The junction box of an outdoor fire monitor needs a lid that keeps it to IP65 and that a fitter can take off with one key. Datum: the centre of the lid's sealing face, z outward, mm.

The box is cast aluminium, 170 x 110 outside with 7 mm corners. Its opening is 154 x 94 with 30 mm corners. A rubber gasket of the same outline, 1 thick, lies on the rim and should be squeezed to 0.8 all round. M6 threads in the rim stand at x = ±76, y = ±46; the screw heads are 10 across.

Leads arrive made up to length, so leave at least 25 of height above the sealing face for their slack. Nothing limits the lid outside. It carries no load but the gasket's pressure and knocks in handling. We build 300 monitors a year, with one box each.

At 300 a year a die wouldn't pay, so the lid is sand cast in A356, the usual alloy for such a shell. Only the rim is machined: 2.5 mm of stock comes off in one facing cut, and four 6.6 mm holes are drilled.

The rim is a 7 mm plate with the box's outline. A dome rises 28 mm above it and leaves 29 mm of height inside for the leads. It also stiffens the lid between screws that stand 152 mm apart, where a flat plate would lift off the gasket most easily.

The dome is about 151 x 97 mm where it leaves the plate. Its corners are rounded to about 32 mm there, which keeps it about 5 mm clear of the screw heads. Its sides lean 12 degrees, so the pattern draws easily. The hollow is about 143 x 89 mm at the sealing face, smaller than the box's opening, so metal backs the whole width of the gasket.

The model, in FreeCAD:

```python
"""Box lid."""

import math

import FreeCAD as App
import Part
from FreeCAD import Vector

STOCK, DRAFT = 2.5, 1.5  # machining stock and draft of the castings


def corners_of(x, y, z):
    return [Vector(i * x, j * y, z) for i, j in ((1, 1), (-1, 1), (-1, -1), (1, -1))]


BOX_L = 170
BOX_W = 110
BOX_CORNER = 7
LID_T = 7
DOME = (77, 50, 34)
DOME_H = 28
BOX_SCREW = (76, 46)
LID_SCREWS = corners_of(*BOX_SCREW, 0)
LID_HOLE_D = 6.6


def oblong(x, y, z, radius):
    """Rounded rectangle of half length x and half width y at height z."""
    edges = []
    centres = corners_of(x - radius, y - radius, z)
    for i, centre in enumerate(centres):
        start, middle, end = [
            centre + Vector(radius * math.cos(a), radius * math.sin(a), 0)
            for a in (math.radians(90 * i + step) for step in (0, 45, 90))
        ]
        edges.append(Part.Arc(start, middle, end).toShape())
        a = math.radians(90 * (i + 1))
        following = centres[(i + 1) % 4] + Vector(radius * math.cos(a), radius * math.sin(a), 0)
        edges.append(Part.LineSegment(end, following).toShape())
    return Part.Wire(edges)


def tapered(x, y, z, radius, height, taper):
    inset = height * math.tan(math.radians(taper))
    low = oblong(x, y, z, radius)
    high = oblong(x - inset, y - inset, z + height, radius - inset)
    return Part.makeLoft([low, high], True, True)


def edges_at(shape, z):
    return [e for e in shape.Edges if all(abs(v.Z - z) < 1e-4 for v in e.Vertexes)]


def block(x0, x1, y0, y1, z0, z1):
    return Part.makeBox(x1 - x0, y1 - y0, z1 - z0, Vector(x0, y0, z0))


def lid_casting():
    x, y, top, (long, wide, round_) = BOX_L / 2, BOX_W / 2, LID_T + DOME_H, DOME

    plate = tapered(x + 0.5, y + 0.5, -STOCK, BOX_CORNER, LID_T + STOCK, DRAFT)
    plate = plate.makeFillet(2, edges_at(plate, LID_T))

    dome = tapered(long, wide, 0, round_, top, 12)
    dome = dome.makeFillet(6, edges_at(dome, top))

    casting = plate.fuse(dome).removeSplitter()
    foot = [
        e for e in edges_at(casting, LID_T)
        if all(abs(v.X) < long and abs(v.Y) < wide for v in e.Vertexes)
    ]
    casting = casting.makeFillet(2, foot)

    hollow = tapered(long - 5, wide - 5, -STOCK, round_ - 5, top + STOCK - 6, 14)
    hollow = hollow.makeFillet(3, edges_at(hollow, top - 6))
    return casting.cut(hollow)


part = lid_casting()
part = part.cut(block(-BOX_L, BOX_L, -BOX_W, BOX_W, -9, 0))
for place in LID_SCREWS:
    part = part.cut(Part.makeCylinder(LID_HOLE_D / 2, LID_T, place))

result = part.removeSplitter()
Part.show(result)
```
